If a robot's turret overruns ±170°, a 20 mm pin on a 121.5 mm radius must be caught 1° later and its force, up to 38 kN, passed to one of two rubber-like buffers. The catching piece slides crosswise in a slot 150 mm long, 50 mm wide and 50 mm deep, centred 159 mm from the turret's axis; each end of the slot takes a buffer 40 mm across and 50 mm long with a 12 mm M10 stud. The pin runs in a track 22 mm deep from the same top face, outside a flange of 110 mm radius that turns with the turret. The slot opens into the track over 90 mm of its length, and a lid bolted to the top face holds the piece down. 400 a year.

Two 50 mm buffers leave 50 mm of the slot, so the body is a block 50 mm long. It is 49.6 mm wide and high, to slide with 0.4 mm of play. The buffers screw into its two ends.

A nose reaches into the track. To meet the pin at 171° on both sides, its half width is 121.5 × sin 9° − 10 = 9 mm. It ends at 112 mm from the axis, 2 mm clear of the flange, and is 21 mm deep in the 22 mm track.

The 38 kN pushes far from the block's middle and tries to twist it, which the long sides resist in the slot. It also bends the nose. With 9.5 mm radii at the root, the worst section lies 9 mm from the pin's push and is 20 mm wide: 38,000 × 9 / (21 × 20² / 6) = 244 MPa. That calls for quenched and tempered 42CrMo4, milled from bar, which keeps a wide margin for shock.

The part in CadQuery (millimetres):

```python
"""Stop dog. The origin is on the slot's floor, under the middle of the block; the turret's axis is at y = -159, and the top face at z = 50."""

import math
import cadquery as cq

TRAVEL = (-170, 170)
PITCH = 1.5
FLANGE = 220
BUFFER_STUD, BUFFER_LEVER = 10, 121.5
BUFFER_STUD_L, OVERRUN = 12, 1  # degrees from the end of a travel to its buffer
STOP_PIN_D = 20
STOP_TRACK_DEPTH = 22
DOG, DOG_PLAY, DOG_Y = 50, 0.4, 159  # a cube with a nose in that track; it slides between the two buffers of axis 1
DOG_SIDE, DOG_NOSE_H = DOG - DOG_PLAY, STOP_TRACK_DEPTH - 1
CORNER_R, ROOT_R = 2, 9.5

# Half the angle between the two places where a stop pin is first caught, measured across the stop.
stop_gap = math.radians(180 - (TRAVEL[1] - TRAVEL[0]) / 2 - OVERRUN)

# The nose is as wide as the turret's pin leaves it 1 degree past the two ends of its travel.
nose = round(BUFFER_LEVER * math.sin(stop_gap) - STOP_PIN_D / 2, 1)
x, y, tip = DOG / 2 - CORNER_R, DOG_SIDE / 2, FLANGE / 2 + 2 - DOG_Y

block = (
    cq.Workplane("XY")
    .box(DOG, DOG_SIDE, DOG_SIDE, centered=(True, True, False))
    .edges("|Z")
    .fillet(CORNER_R)
)

# The nose, with a crossbar inside the block that carries its root fillets
nose_body = (
    cq.Workplane("XY", origin=(0, 0, DOG_SIDE - DOG_NOSE_H))
    .polyline([(x, 0), (-x, 0), (-x, -y), (-nose, -y), (-nose, tip), (nose, tip), (nose, -y), (x, -y)])
    .close()
    .extrude(DOG_NOSE_H)
    .edges("|Z and <Y")
    .fillet(CORNER_R)
    .edges("|Z")
    .edges(cq.selectors.BoxSelector((-nose - 1, -y - 1, 0), (nose + 1, -y + 1, DOG)))
    .fillet(ROOT_R)
)

dog = block.union(nose_body)

# Threads for the buffers' studs, with their core holes
thread_depth = BUFFER_STUD_L + 2
for end in (">X", "<X"):
    dog = (
        dog.faces(end)
        .workplane(origin=(0, 0, DOG / 2))
        .cboreHole(BUFFER_STUD - PITCH, BUFFER_STUD, thread_depth, depth=thread_depth + 2 * PITCH)
    )

result = dog
```
